This link joins a knee drive to the right shank of a walking exoskeleton. Datum: knee axis; x forward, y up, z outward from the link's inner face. Angles run from x toward y.

- A crossed roller bearing's 76 mm outer ring lies at z = 1 to 9. A fixed 70 mm gear part passes through.
- The output cap bolts to the inner face: twelve M3 on 82 mm, first at 15°, and two 4 mm dowels at radius 43, 240° and 300°.
- An encoder ring, 88 × 75 × 1.5 mm, is centred on the outer face. The drive's housing begins at z = 12.7.
- A fixed stop nose at 90°, 12 wide, fills z = 0 to 4 and reaches in to radius 44.3. Its body starts at 48.8.
- The shank has a 28.1 mm groove centred on x = 24, ending at y = −96.3, floor at z = 10.5, with M6 threads at y = −65 and −86.

Travel: 112° flexion (backward), 2° extension. Torque: 82 Nm driving, 141 braking. 30 a year.

The link is a ring round the bearing with an arm to the shank, and must pass 141 Nm at little thickness.

I mill it from 7075 plate to 10.5 mm, so the arm lands on the shank's groove floor. The eye is 96 mm across. A 76 mm seat, bored 9 mm deep, holds the bearing against a 1.5 mm lip, and the 71.5 mm opening clears the gear part.

A 1 mm spigot of 74.96 mm centres the encoder ring. The second set-up is zeroed on the bearing's bore, so ring and joint share one axis.

The stops are the ends of a groove in the rim, 4 mm deep and 4.3 mm wide. At 82 Nm the nose presses with 1.8 kN on 3.3 × 4 mm, as the rim is only 47.6 high at the nose's flank, or about 135 MPa. The dowels lie clear of the groove.

The arm is 28 mm wide and fits the groove as a key, so the two M6 screws only clamp. At a 6.6 mm screw hole its modulus is 1,354 mm³: 141 Nm gives 104 MPa, a fifth of yield.

The part in OpenSCAD (millimetres):

```openscad
// Right knee link. The origin lies on the knee's axis, 16 outward from the inner face: the brief's z is this z plus 16.

$fn = 192;

KNEE_RANGE = [-2, 112];
GEAR_FACE = -3.3;
SPLINE_D = 70;
CROSS_D = 76;
CROSS_W = 8;
CROSS_Z = -15;
EYE_R = 48;
EYE_IN = -16;
EYE_OUT = -5.5;
EYE_PCD = 82;
EYE_N = 12;
EYE_DOWEL_R = 43;
EYE_DOWEL_TURNS = [240, 300];
// the hard stop runs in this groove of the eye's rim, too narrow for a finger
GROOVE_R = 44;
GROOVE_W = 4.3;
GROOVE_CORNER = 2.1;
NOSE_W = 12;
NOSE_PLAY = 0.3;
JOINT_RING = [75, 88];
RING_PLAY = 0.04;
RING_SPIGOT = 1;
DOWEL_D = 4;
BAR_X = [10, 38];
KNEE_LINK_TIP = 96;
KNEE_LINK_SCREWS = [[24, -65], [24, -86]];
CLEAR_6 = 6.6;
// a pin's hole is reamed this much under for a press fit, and over for a slip fit
LEAD_IN = 0.4;
PIN_FIT = 0.02;
eps = 0.01;

function polar(r, angle) = r * [cos(angle), sin(angle)];

// A hole through the eye's full thickness.
module drilled(at, d) {
    translate([at[0], at[1], EYE_IN - eps])
        cylinder(d = d, h = EYE_OUT - EYE_IN + 2 * eps);
}

// A fitted bore with its lead-in.
module seat(d, depth) {
    translate([0, 0, -eps]) {
        cylinder(d = d, h = depth + eps);
        cylinder(r1 = d / 2 + LEAD_IN + eps, r2 = d / 2, h = LEAD_IN + eps);
    }
}

// A round eye with its arm.
module link_plan(tip) {
    offset(r = -3.2) offset(delta = 3.2) {
        circle(EYE_R);
        offset(r = -4) offset(delta = 4)
            offset(r = 5) offset(delta = -5)
                polygon([
                    [BAR_X[1], 0], [BAR_X[1], -tip], [BAR_X[0], -tip],
                    [BAR_X[0], -51], [-12, -45], [0, 0]
                ]);
    }
}

// Its ends meet the stop key's nose at the ends of the link's turn.
module stop_groove(turns) {
    first = 90 - turns[1];
    last = 90 - turns[0];
    far = 2 * EYE_R;
    difference() {
        union() {
            polygon([[0, 0], polar(far, first), polar(far, (first + last) / 2), polar(far, last)]);
            for (end = [first, last])
                rotate(end) translate([0, -NOSE_W / 2]) square([far, NOSE_W]);
        }
        circle(GROOVE_R);
    }
    // room for the nose's corners
    for (e = [[first, -1], [last, 1]])
        rotate(e[0])
            translate([GROOVE_R + NOSE_PLAY, e[1] * (NOSE_W / 2 - GROOVE_CORNER)])
                circle(GROOVE_CORNER);
}

module link_eye_cuts(turns) {
    translate([0, 0, EYE_IN])
        seat(CROSS_D, CROSS_Z + CROSS_W - EYE_IN);
    translate([0, 0, EYE_IN - eps])
        cylinder(d = SPLINE_D + 1.5, h = GEAR_FACE - EYE_IN + eps);
    translate([0, 0, EYE_IN - eps])
        linear_extrude(GROOVE_W + eps) stop_groove(turns);
    for (k = [0 : EYE_N - 1])
        drilled(polar(EYE_PCD / 2, 15 + 360 * k / EYE_N), 3);
    for (turn = EYE_DOWEL_TURNS)
        drilled(polar(EYE_DOWEL_R, turn), DOWEL_D - PIN_FIT);
}

difference() {
    union() {
        translate([0, 0, EYE_IN])
            linear_extrude(EYE_OUT - EYE_IN) link_plan(KNEE_LINK_TIP);
        translate([0, 0, EYE_OUT - eps])
            cylinder(d = JOINT_RING[0] - RING_PLAY, h = RING_SPIGOT + eps);
    }
    link_eye_cuts([-KNEE_RANGE[1], -KNEE_RANGE[0]]);
    for (p = KNEE_LINK_SCREWS)
        drilled(p, CLEAR_6);
}
```
